- A small ball bearing sits in the underside of a gripper's housing, and this part keeps it from dropping out. Spur teeth give no thrust, so it carries only weight and shocks.
- Datum: the bearing's axis and the housing's flat underside.
- Bearing: 13 mm outside, flush with the underside; its inner ring, 8.2 mm across, turns.
- A pinion of 9 mm tip diameter hangs through the bearing and is already in place when this part goes on.
- Two M2 threads in the housing at x = ±14, y = 0.
- Two screw heads of the gear motor at x = ±8.5, y = 0, each 3.8 mm across and 2 mm high, stand on the same face.
- Room: a channel 16.6 mm wide and 40 mm long. Moving racks pass 1.3 mm below the face, their teeth 3.5 mm to each side of the middle line y = 0. The heads of the racks' screws, 2.9 mm below the face, come within 2.15 mm of that line.
- Needed: 1,500 a year.

The racks pass 1.3 mm under the face, and that decides the form: a flat plate of 1 mm, which leaves 0.3 mm. Stainless 304 sheet needs no coating, and a laser cuts the whole outline and all the holes without a tool. Deburring finishes it.

The central hole is 11.2 mm. It passes over the 9 mm pinion and stays clear of the turning inner ring, yet overlaps the outer ring by 0.9 mm.

The gear motor's screw heads are taller than the plate, so they must stand through it. A slot 4.4 mm wide across the hole gives them 0.3 mm on each side. It uncovers the outer ring only at two short places, and the long sides still hold it. Beyond the slot's ends, 2.1 mm of metal remains before the 2.4 mm screw holes. The plate's own M2 cap screws, with heads 3.8 mm across and 2 mm high, reach 3 mm below the face. They stand between the racks, 1.6 mm from the teeth and 0.25 mm from the path of the racks' screw heads, so they need no countersink. The plate is 34 x 15.4 mm with 2 mm corners, which leaves 0.6 mm to each channel wall.

The part in CadQuery (millimetres):

```python
"""Bearing retainer. Its slot leaves room for the heads of the gearhead's screws. The housing's underside is at z = 1."""

import cadquery as cq

GEARHEAD_SCREW_X = 8.5
RETAINER, RETAINER_HOLE_D, RETAINER_SCREW_X = (34, 15.4, 1), 11.2, 14
CLEARANCE = {2: 2.4, 2.5: 2.9, 3: 3.4, 4: 4.5, 5: 5.5}

retainer = (
    cq.Workplane("XY")
    .box(*RETAINER, centered=(True, True, False))
    .edges("|Z")
    .fillet(2)
    .faces(">Z")
    .workplane(origin=(0, 0, 0))
    .hole(RETAINER_HOLE_D)
    .faces(">Z")
    .workplane(origin=(0, 0, 0))
    .slot2D(2 * GEARHEAD_SCREW_X + 4.4, 4.4)
    .cutThruAll()
    .faces(">Z")
    .workplane(origin=(0, 0, 0))
    .rarray(2 * RETAINER_SCREW_X, 1, 2, 1)
    .hole(CLEARANCE[2])
)

result = retainer
```
